A strut's upper body is enclosed by a cover in two halves, which meet on the plane x = 0. Please design the half on the +x side; 1,200 a year. It keeps hands and dust off and takes knocks. Heights are from the strut's lower hinge.

- Bottom: a shoulder 54 mm across at 52. Above it a round seat, 50.3 mm, up to 59, with M2.5 threads at height 55, at 45° either side of x.
- Top: the neck's face at 97.5, with an M2 thread at x = 13.2. A fixed bush, 19 mm across, stands up to 98.5 round the 16 mm rod. A fork on the rod comes down to 102.
- At −y: a board 32 mm wide, 17 mm from the axis, heights 70 to 87.5. Its plugs and leads need room to 28 mm from the axis up to height 80, and less above.
- At +y: a 6 mm cable at y = 34.3 leaves downward at about 66. Its bracket reaches y = 41, and its cores bend up to 92.

PC-ABS is tough enough for knocks, and 1,200 a year pay for a mould. The half is pulled along x, so faces that would lie square to the strut tilt by 0.6° of draft. The screw holes are drilled afterwards in a jig, which spares the tool slides for them.

The wall is 1.8 mm. The skirt is 54 mm across, flush with the shoulder, and fits the seat with 0.05 mm of room. A hump of 31.3 mm radius leaves 29.5 mm inside for plugs and leads up to height 80. Above that it narrows, to 25.2 mm at the board's top edge, whose corners lie 23.4 mm from the axis. A hood reaches 47 mm from the axis over the bracket, with an oval mouth below for the cable.

The top opening is 20 mm, which clears the bush by 0.5 mm all round, and the top at 99.5 stays 2.5 mm below the fork, or 1.3 mm at the rib. Along the seam this rib stands 1.2 mm proud and laps 1.8 mm over the other half, which covers the joint line.

The model, in FreeCAD:

```python
"""Cover right."""

import math

import FreeCAD as App
import Part
from FreeCAD import Vector

CLEAR = {2: 2.4, 2.5: 2.9, 3: 3.4, 4: 4.5}
SKIRT_R = 27
SKIRT_Z = 52
DIAGONALS = (45, 135, 225, 315)
WALL, DRAFT = 1.8, 0.6
COVER = [(SKIRT_R, SKIRT_Z), (SKIRT_R, 80), (23.3, 89.5), (23.3, 91.5), (16, 99.5)]
COVER_TOP, COVER_HOLE_D = COVER[-1][1], 20
HUMP_ANGLE, HUMP_CREST, HUMP_FOOT = -73, 65, 82
HUMP = [(61, 26.4, 26), (69, 31.3, 26.5), (80.5, 31.3, 26.3), (88.8, 27, 23), (90, 22.8, 22.4)]  # height, radius of the crest and of the foot
HOOD_Y, HOOD_R, HOOD_Z, HOOD_SPRING = 33.3, 13.5, 66, 81.5
HOOD = [(HOOD_Y, HOOD_R, 95), (29, 13.9, 95), (25, 15.2, 95.1), (21, 17.6, 95.5), (17, 20.3, 96.2), (12, 21.7, 96.6)]  # y, half width, top
MOUTH_Y = 36.3
MOUTH = (10.3, 8.2)
RIB_W, RIB_H, LAP_GAP = 1.8, 1.2, 0.2
HEM_Z = SKIRT_Z + 0.15  # clear of the corner of the housing's shoulder
SKIRT_SCREW_Z = 55
SKIRT_PAD = (26.8, 58.5)
TOP_SCREW_X = 13.2
UP = Vector(0, 0, 1)
DOWN = Vector(0, 0, -1)


def turn(point, angle):
    c, s = math.cos(math.radians(angle)), math.sin(math.radians(angle))
    return (point[0] * c - point[1] * s, point[0] * s + point[1] * c)


def circle_of(radius, angles, start=0):
    return [turn((radius, 0), start + a) for a in angles]


def shape(points):
    """A flat face with these corners (x, z)."""
    corners = [Vector(x, 0, z) for x, z in points]
    return Part.Face(Part.makePolygon(corners + corners[:1]))


def section(points):
    """The half section (radius, height) of a round piece."""
    return shape([(-r, z) for r, z in points])


SKIRT_WAYS = [Vector(*turn((1, 0), a), 0) for a in DIAGONALS]


def on_skirt(radius, out):
    return Vector(radius * out.x, radius * out.y, SKIRT_SCREW_Z)


def arch(y, half, top, wall):
    """A section of the hood: upright sides under half an ellipse."""
    half, low = half - wall, HOOD_Z - 1
    rise = min(top - wall - HOOD_SPRING, half)
    sides = Part.makePolygon([
        Vector(-half, HOOD_SPRING, 0),
        Vector(-half, low, 0),
        Vector(half, low, 0),
        Vector(half, HOOD_SPRING, 0),
    ])
    bow = Part.Ellipse(Vector(0, HOOD_SPRING, 0), half, rise).toShape(0, math.pi)
    wire = Part.Wire(sides.Edges + [bow])
    wire.Placement = App.Placement(Vector(0, y, 0), App.Rotation(Vector(1, 0, 0), 90))
    return wire


def hump_plan(z, crest, foot, wall):
    crest, foot = crest - wall, foot - wall
    ramp = math.degrees(wall / crest) / 2
    a, b = (
        [Vector(*p, z) for p in circle_of(r, (angle, -angle), HUMP_ANGLE)]
        for r, angle in ((crest, HUMP_CREST - ramp), (foot, HUMP_FOOT - ramp))
    )
    bow = Part.Arc(a[1], Vector(*turn((crest, 0), HUMP_ANGLE), z), a[0]).toShape()
    return Part.Wire([bow] + Part.makePolygon([a[0], b[0], b[1], a[1]]).Edges)


def drafted(z, above):
    """All that lies above or below a level that tilts by the draft toward the side from which a half is pulled."""
    far, rise = 3 * SKIRT_R, 3 * SKIRT_R * math.tan(math.radians(DRAFT)) * (-1 if above else 1)
    back = z + (far if above else -far)
    wedge = shape([(0, z), (far, z + rise), (far, back), (-far, back), (-far, z + rise)])
    return wedge.translated(Vector(0, -far, 0)).extrude(Vector(0, 2 * far, 0))


def cover_body(wall=0):
    """The cover's outside or, with a wall, the room in it."""
    cone = (COVER[-1][0] - COVER[-2][0]) / (COVER[-1][1] - COVER[-2][1])
    rows = [(r - wall, z - wall * k) for (r, z), k in zip(COVER[1:-1], (0.2, 0.2, 0.4))]
    crown = (rows[-1][0] + cone * (COVER_TOP + 1 - rows[-1][1]), COVER_TOP + 1)
    low = SKIRT_Z - 1 - wall

    arches = [arch(*row, wall * math.hypot(1, (row[1] - HOOD_R) / 10)) for row in HOOD]
    hood = Part.makeLoft(arches, True, False, False, 8)
    r = HOOD_R - wall
    s = r * math.sqrt(0.5)
    tip = Vector(0, HOOD_Y, HOOD_SPRING + r)
    spring = Vector(r, HOOD_Y, HOOD_SPRING)
    sides = Part.makePolygon([tip, Vector(0, HOOD_Y, HOOD_Z - 1), Vector(r, HOOD_Y, HOOD_Z - 1), spring])
    bow = Part.Arc(spring, Vector(s, HOOD_Y, HOOD_SPRING + s), tip).toShape()
    end = Part.Face(Part.Wire(sides.Edges + [bow])).revolve(Vector(0, HOOD_Y, 0), UP, 180)
    hood = hood.fuse(end).cut(drafted(HOOD_Z + wall, False))

    body = section([(0, low), (SKIRT_R - wall, low), *rows, crown, (0, crown[1])]).revolve(Vector(0, 0, 0), UP, 360)
    plans = [hump_plan(z + wall * k, crest, foot, wall) for (z, crest, foot), k in zip(HUMP, (0.3, 0.3, -0.2, -0.7, -0.9))]
    hump = Part.makeLoft(plans, True, True)
    return body.fuse(hump).fuse(hood).cut(drafted(COVER_TOP - wall, True))


def seam_outline(grow):
    """The cover's outline where the halves meet."""
    back = [(-SKIRT_R, SKIRT_Z - 3), (-SKIRT_R, 62), *[(-crest, z) for z, crest, _ in HUMP[1:4]], (-COVER[3][0], 89.9), (-COVER[3][0], COVER[3][1]), (-COVER[4][0], COVER_TOP)]
    points = [(HOOD_Y + HOOD_R, HOOD_SPRING), (HOOD_Y + HOOD_R, HOOD_Z - 3), (SKIRT_R, HOOD_Z - 3), (SKIRT_R, SKIRT_Z - 3), *back, COVER[4], (19.3, 95.9), (25, 95.15), (HOOD_Y, HOOD[0][2])]
    corners = [Vector(0, y, z) for y, z in points]
    s = HOOD_R * math.sqrt(0.5)
    bow = Part.Arc(corners[-1], Vector(0, HOOD_Y + s, HOOD_SPRING + s), corners[0]).toShape()
    outline = Part.Face(Part.Wire(Part.makePolygon(corners).Edges + [bow]))
    return outline.makeOffset2D(grow, 2)


def rib(thickness, hollow):
    """The rib along the seam: solid on its own half, and a lip where it laps over the other."""
    strip = seam_outline(RIB_H).extrude(Vector(thickness, 0, 0))
    if hollow:
        strip = strip.cut(seam_outline(LAP_GAP).extrude(Vector(thickness, 0, 0)))
    strip = strip.cut(Part.makeBox(10, 2 * HOOD_Y, HOOD_Z, Vector(-5, SKIRT_R + RIB_H, 0.2)))
    strip = strip.cut(Part.makeBox(10, 4 * SKIRT_R, 10, Vector(-5, -2 * SKIRT_R, HEM_Z + 0.2 - 10)))
    if hollow:
        strip = strip.cut(Part.makeBox(10, 4, 2, Vector(-5, SKIRT_R - 2, HOOD_Z - 0.2)))
    gap = COVER_HOLE_D + 0.4
    return strip.cut(Part.makeBox(10, gap, 10, Vector(-5, -gap / 2, COVER_TOP - 5)))


def cover_outside():
    """One half, still solid."""
    half = cover_body().common(Part.makeBox(2 * SKIRT_R, 4 * SKIRT_R, 2 * COVER_TOP, Vector(0, -2 * SKIRT_R, 0)))
    half = half.fuse(rib(RIB_W, False))
    half = half.cut(drafted(HEM_Z, False))
    for a in DIAGONALS:
        seat = Part.makeBox(2, 10, 10, Vector(SKIRT_PAD[0], -5, SKIRT_PAD[1] - 10))
        half = half.cut(seat.rotated(Vector(0, 0, 0), UP, a))  # flat seats for the screws
    return half


def cover_room():
    """The room with its openings for the rod and the cable."""
    room = cover_body(WALL)
    room = room.fuse(Part.makeCylinder(COVER_HOLE_D / 2, 10, Vector(0, 0, COVER_TOP + 5), DOWN))
    z = HOOD_Z - 1
    mouth = Part.Ellipse(Vector(-MOUTH[0], MOUTH_Y, z), Vector(0, MOUTH_Y - MOUTH[1], z), Vector(0, MOUTH_Y, z))
    return room.fuse(Part.Face(Part.Wire([mouth.toShape()])).extrude(Vector(0, 0, WALL + 2)))


def cover_half():
    half = cover_outside().cut(cover_room())
    return half.fuse(rib(-RIB_W, True))


cover = cover_half()
for out in SKIRT_WAYS:
    if out.x > 0:
        cover = cover.cut(Part.makeCylinder(CLEAR[2.5] / 2, 2 * WALL, on_skirt(SKIRT_R, out), Vector(-out.x, -out.y, 0)))
cover = cover.cut(Part.makeCylinder(CLEAR[2] / 2, 2 * WALL, Vector(TOP_SCREW_X, 0, COVER_TOP), DOWN))

result = cover.removeSplitter()
Part.show(result)
```
